Under a drone's left wing a hatch closes the aileron servo's bay and also carries the servo. The origin is on the aileron's hinge line: X runs outboard along it, Y aft, Z up.

- The wing's flat underside lies 20.2 below the origin, and 0.4 degrees off parallel to the hinge.
- The opening spans X -14.1 to 70.1 and Y -155.1 to -70.9, with 5.6 mm corners.
- Bosses for 2.9 mm tapping screws stand at X -8 and 63, Y -148 and -78, with their faces at Z -11.
- The servo's flat side is also at Z -11, with M3 threads at X 19, Y -93 and X 45, Y -135.
- Its arm turns about Y -95, Z 0. It is 30 long and 10 wide, lies between X 3 and 8, points down and swings ±20 degrees.
- The servo gives up to 8 N m. The outside must be flush.

If the hatch carries the servo, four screws bring both out together, and the bay needs no second opening. The piece is about 9 mm deep, from the wing's underside up to the servo's seat. As a solid it would be needlessly heavy, so it is sintered in PA12 as a tray: a 1.2 mm floor, a 1.6 mm rim, and 13 mm bosses only where screws pass.

At the end of its 30 mm arm the servo's 8 N m pushes fore and aft with 267 N. That is 19 mm below the faces of the hatch screws' bosses, so it tips the hatch with 5.1 N m. The hatch screws stand 70 mm apart fore and aft, so each pair sees about 72 N. The same 267 N also tries to slide the hatch: about 67 N a screw on average, and nearly 100 N at the two beside the arm. Every head sits in a 6.4 mm recess, with 2.2 mm of nylon under it, and none stands out into the air.

The arm reaches out through a slot of 13 x 36 mm. At 20 degrees its edge lies about 13 mm from the middle where it leaves the wing, and the slot gives 18. A 1.5 mm collar stiffens the slot's edge. Beside the screw at X -8, Y -78 the head's recess leaves only 0.8 mm of it, for about 3 mm: close to the least that sinters well. Outside, 0.6 mm all round lets the hatch drop in freely.

The part in build123d (millimetres):

```python
"""Aileron servo hatch left, built in the wing's frame: x outboard from the aircraft's middle, y aft from the straight wing's leading edge, z up from the flat underside.
AILERON_LINK is the frame on the aileron's hinge line, in which the hatch's own sizes are given."""

import math
from build123d import *

SHELL = 1.2
CHORD = 780
NOSE_H = 24
EDGE_T = 3
CAMBER = 0.246
KINK_X = 1810
TIP_X = 2560
TIP_LE = 92
TIP_CHORD = 553
AILERON_AT = 0.8
AILERON_HORN_X = 1862
LINK = 95
SERVO = (60, 22, 46)
SERVO_GAP = 9
HATCH = (-13.5, 69.5, -LINK - 59.5, -LINK + 23.5)
HATCH_SCREWS = [(x, -LINK + y) for x in (-8, 63) for y in (-53, 17)]
SERVO_HOLES = [(-2, -10), (40, -36)]  # along and below the servo's top
Z = Vector(0, 0, 1)


def steps(a, b, n):
    return [a + (b - a) * k / n for k in range(n + 1)]


def at(origin, z=Z, x=None):
    return Location(Plane(Vector(origin), x_dir=x, z_dir=Vector(z)))


def box(x0, x1, y0, y1, z0, z1):
    return Solid.make_box(x1 - x0, y1 - y0, z1 - z0, Plane((x0, y0, z0)))


def rod(d, a, b):
    a, b = Vector(a), Vector(b)
    return Solid.make_cylinder(d / 2, (b - a).length, Plane(a, z_dir=b - a))


def cut(*shapes):
    add(list(shapes), mode=Mode.SUBTRACT)


def keep(shape):
    add(shape, mode=Mode.INTERSECT)


def spline(points):
    return Edge.make_spline([Vector(p) for p in points], parameters=list(range(len(points))))


def outline(*runs):
    """A closed wire of runs of points (a spline each, or a line), with straight edges across the gaps between them."""
    runs, edges = [[Vector(p) for p in run] for run in runs], []
    for run, after in zip(runs, runs[1:] + runs[:1]):
        if len(run) > 1:
            edges.append(spline(run) if len(run) > 2 else Edge.make_line(*run))
        if (after[0] - run[-1]).length > 1e-5:
            edges.append(Edge.make_line(run[-1], after[0]))
    return Wire(edges)


def inside_of(curve, ts, inset):
    """Points of a plane curve, moved to its right by inset."""
    points = []
    for t in ts:
        (x, y), (xa, ya), (xb, yb) = curve(t), curve(t - 1e-5), curve(t + 1e-5)
        run = math.hypot(xb - xa, yb - ya)
        points.append((x + inset * (yb - ya) / run, y - inset * (xb - xa) / run))
    return points


def wing_station(x):
    f = max(0, (abs(x) - KINK_X) / (TIP_X - KINK_X))
    return TIP_LE * f, CHORD + (TIP_CHORD - CHORD) * f


def wing_height(chord, u, share=1):
    return (NOSE_H * (1 - u) + CAMBER * chord * math.sqrt(u) * (1 - u)) * share + EDGE_T * u


def wing_runs(le, chord, inset=0, end=1.0, share=1):
    """The section's upper run, and the nose and flat of its lower run, each from the leading edge aft."""
    upper = inside_of(lambda t: (le + chord * t * t, (NOSE_H * (1 - t * t) + CAMBER * chord * t * (1 - t * t)) * share + EDGE_T * t * t), steps(0, math.sqrt(end), 20), inset)
    nose = inside_of(lambda t: (le + 0.2 * chord * t * t, NOSE_H * share * (1 - t) ** 2), steps(0, 1, 16), -inset)
    return upper, nose, [nose[-1], (upper[-1][0], inset)]


def wing_wire(runs, plane=Plane.XY):
    upper, nose, flat = ([plane.from_local_coords(p) for p in run] for run in runs)
    return outline(upper, flat[::-1], nose[::-1])


def wing_body(xs, inset=0):
    return Solid.make_loft([wing_wire(wing_runs(*wing_station(x), inset), Plane.YZ.offset(x)) for x in xs], True)


def aileron_hinge(x):
    f = (x - KINK_X) / (TIP_X - KINK_X)
    chord = CHORD + (TIP_CHORD - CHORD) * f
    return Vector(x, TIP_LE * f + AILERON_AT * chord, wing_height(chord, AILERON_AT) * 0.494)


AILERON_WAY = (aileron_hinge(TIP_X) - aileron_hinge(KINK_X)).normalized()
AILERON_LINK = at(aileron_hinge(AILERON_HORN_X), AILERON_WAY.cross(Z.cross(AILERON_WAY)), AILERON_WAY)


def hatch_box(link, grow=0, top=-SERVO[1] / 2):
    x0, x1, y0, y1 = HATCH
    return link * Solid.extrude(hatch_face(grow).moved(Pos(0, 0, -60)), (0, 0, 60 + top))


def hatch_face(grow=0):
    x0, x1, y0, y1 = HATCH
    wire = Wire.make_rect(x1 - x0 + 2 * grow, y1 - y0 + 2 * grow, Plane(((x0 + x1) / 2, (y0 + y1) / 2, 0)))
    return Face(wire.fillet_2d(5 + grow, wire.vertices()))


SERVO_SCREWS = [(SERVO_GAP - z, -LINK - x) for x, z in SERVO_HOLES]
HATCH_SEAT = -SERVO[1] / 2 - 2.2


def servo_hatch(link, outer, inner):
    """Hollow inside its rim, but for the screws' bosses and a collar round the arm's slot."""
    with BuildPart() as hatch:
        add(hatch_box(link))
        keep(outer)
        with BuildPart(mode=Mode.SUBTRACT):
            add(hatch_box(link, -1.6, 0))
            keep(inner)
            cut(link * box(-5.5, SERVO_GAP + 1.5, -LINK - 19.5, -LINK + 19.5, -40, 1), *(link * rod(13, (x, y, -40), (x, y, 1)) for x, y in HATCH_SCREWS + SERVO_SCREWS))
        cut(link * box(-4, SERVO_GAP, -LINK - 18, -LINK + 18, -40, 0))  # for the arm
        for d, top in ((6.4, HATCH_SEAT), (3.4, 0)):
            cut(*(link * rod(d, (x, y, -30), (x, y, top)) for x, y in HATCH_SCREWS + SERVO_SCREWS))
    return hatch.part


side = 1
part = servo_hatch(AILERON_LINK, wing_body((KINK_X, TIP_X)), box(KINK_X, TIP_X, 0, CHORD, SHELL, NOSE_H))
side = side
about = Plane.YZ

result = part if side > 0 else mirror(part, about)
```
